Operators of a tube furnace set its gases at this panel. It closes a 540 mm square opening in the gas cart, level with the cart's face. Four M4 posts at x, y = ±255 end 1.2 mm behind that face; their tabs lie 10.2 mm behind it.

From the middle, x right and y up, in mm, it takes:
- needle valves, thread 14: x = -180, -90, 90; y = 216
- dial, body 62: (187, 213), with three 2.9 tapping screws on a 75 circle, the first at 83°
- gas inlets, thread 11: x = 108, 172; y = 124
- fuse, thread 12: (146, 46)
- rocker switch, cut-out 22 x 28.5: (206, 46)
- cable bush, cut-out 10 x 16: (-251, 31)
- screen housing, foot from x = -236 to 12 and y = -15 to 175

The screen weighs 0.85 kg. Its 223 x 160 clamp frame is pushed on from behind. We need 60 a year.

Many openings in one flat face, at 60 a year, suit laser cutting: a changed instrument costs no tool. The sheet is DC01, 1.2 mm thick, which brings it flush on the four posts.

At 538 mm square it has 1 mm of air all round. Sheet this thin would flex when a valve is turned, so all four edges are folded back. The flanges are 10 mm deep and stop 0.2 mm short of the tabs. They end 2.4 mm short of each corner, so neighbouring folds do not meet.

Behind the screen housing I cut a window of 234 x 174 mm. The clamp frame passes it with 5.5 mm to spare at each side. A ledge of at least 7 mm is left under the housing's foot, which is welded there.

The round holes clear their threads by 0.3 to 0.5 mm. The dial's hole is 64 mm, 1 mm clear of its body all round, and its screws cut their own threads in 2.3 mm holes.

CAD program (CadQuery, mm):

```python
"""Gas front panel."""

import math
import cadquery as cq

CLEAR = {3: 3.4, 4: 4.5, 5: 5.5, 6: 6.6, 8: 9}
SMALL_PILOT = 2.3  # for 2.9 tapping screws
ROCKER_CUT = (22, 28.5)
M12_HOLE = 12.3
CART = 600
CART_Z = 100
CART_MID = CART_Z + CART / 2
CART_TUBE = 30
OPENING = CART - 2 * CART_TUBE
PANEL, PANEL_T, PANEL_FLANGE, PANEL_SCREW = OPENING - 2, 1.2, 10, 255
VALVES_X = (-180, -90, 90)
VALVE_Z = 616
VALVE_HOLE = 14.5
DIAL_AT, DIAL_HOLE, DIAL_PCD = (187, 613), 64, 75
GAS_INLETS_X, GAS_INLET_Z, UNION_HOLE = (108, 172), 524, 11.5
GAS_FUSE, GAS_ROCKER, LEAD_PORT, LEAD_CUT = (146, 446), (206, 446), (-251, 431), (10, 16)
POD_X = -112
POD_W = 248
POD_Z = 576
POD_H = 188


def ring(pcd, count, start=90, x=0, y=0):
    """The places on a bolt circle."""
    angles = [math.radians(start + 360 * k / count) for k in range(count)]
    return [(x + pcd / 2 * math.cos(a), y + pcd / 2 * math.sin(a)) for a in angles]


def folded(plane, across, along, depth, t):
    """A sheet with two opposite flanges folded down, with inside radii of t."""
    u, r = across / 2, 2 * t
    return (
        cq.Workplane(plane)
        .moveTo(-u, -depth)
        .lineTo(-u, -r)
        .tangentArcPoint((-u + r, 0), relative=False)
        .lineTo(u - r, 0)
        .tangentArcPoint((u, -r), relative=False)
        .lineTo(u, -depth)
        .lineTo(u - t, -depth)
        .lineTo(u - t, -r)
        .tangentArcPoint((u - r, -t), relative=False)
        .lineTo(-u + r, -t)
        .tangentArcPoint((-u + t, -r), relative=False)
        .lineTo(-u + t, -depth)
        .close()
        .extrude(along / 2 - 2 * t, both=True)
    )


def on_front(*places):
    return [(x, z - CART_MID) for x, z in places]


def pan(w, h, depth, t):
    """A sheet with its face on z = 0 and four flanges folded down."""
    return folded("XZ", w, h, depth, t).union(folded("YZ", h, w, depth, t))


def cart_panel():
    """The folded sheet with its four holes for the posts' screws."""
    return (
        pan(PANEL, PANEL, PANEL_FLANGE, PANEL_T)
        .faces(">Z")
        .workplane(origin=(0, 0, 0))
        .rarray(2 * PANEL_SCREW, 2 * PANEL_SCREW, 2, 2)
        .hole(CLEAR[4])
    )


(dial_x, dial_y), = on_front(DIAL_AT)
DIAL_SCREWS = ring(DIAL_PCD, 3, 83, dial_x, dial_y)

(pod_x, pod_y), = on_front((POD_X, POD_Z - POD_H / 2 - 2))
pod_window = (
    cq.Workplane("XY")
    .box(POD_W - 14, POD_H - 14, 4 * PANEL_T)
    .edges("|Z")
    .fillet(4)
    .translate((pod_x, pod_y, 0))
)

panel = (
    cart_panel()
    .faces(">Z")
    .workplane(origin=(0, 0, 0))
    .pushPoints(on_front(*[(x, VALVE_Z) for x in VALVES_X]))
    .hole(VALVE_HOLE)
    .pushPoints(on_front(DIAL_AT))
    .hole(DIAL_HOLE)
    .pushPoints(DIAL_SCREWS)
    .hole(SMALL_PILOT)
    .pushPoints(on_front(*[(x, GAS_INLET_Z) for x in GAS_INLETS_X]))
    .hole(UNION_HOLE)
    .pushPoints(on_front(GAS_FUSE))
    .hole(M12_HOLE)
    .pushPoints(on_front(GAS_ROCKER))
    .rect(*ROCKER_CUT)
    .cutThruAll()
    .pushPoints(on_front(LEAD_PORT))
    .rect(*LEAD_CUT)
    .cutThruAll()
    .cut(pod_window)  # behind the pod
)

result = panel
```
